- Stiffens the foot of a robot stand's leg where it meets its floor plate; welded to both.
- Datum: the corner between the leg's outer face and the top of the floor plate.
- Leg: box tube, 100 mm square, 6 mm wall. The floor plate stands out 38 mm from its face. A weld of about 6 mm already runs along the corner.
- Each gusset stands in the middle of one outward face. An anchor with a 30 mm washer sits 68 mm to one side and must stay reachable with a spanner.
- Load: when the robot swings at its peak torque, each leg is pushed sideways with 4.7 kN, which puts 0.45 kNm on its foot; a crash against the swing stop brings five times that.
- Dry hall floor, swept daily; painted with the stand.
- Two on each of four legs: 4,800 a year.

The floor plate's 38 mm ledge sets the size. The gusset is 34 mm long at the bottom, so 4 mm remain at the plate's edge for the weld to turn round its end. It runs 108 mm up the leg, tapering from a 14 mm nose to 12 mm at the top. Neither end is a sharp point that would burn away in welding.

The inner corner is cut off by 8 x 8 mm and bridges the weld that is already there.

I cut it from 8 mm S235 by laser: a flat shape with no further work. If the gusset took the whole moment alone, its foot would carry 450 / 0.121 = 3.7 kN on 26 × 8 mm, or 18 MPa, and 90 MPa in a crash. At 8 mm thick it also stays far from the anchor's nut.

The model, in CadQuery:

```python
"""Riser gusset, drawn lying flat: from the datum corner x runs out along the floor plate and y up the leg; z is the thickness, from one side face."""

import cadquery as cq

GUSSET_T = 8
GUSSET_PLAN = [(8, 0), (34, 0), (34, 14), (12, 108), (0, 108), (0, 8)]

result = cq.Workplane("XY").polyline(GUSSET_PLAN).close().extrude(GUSSET_T)
```
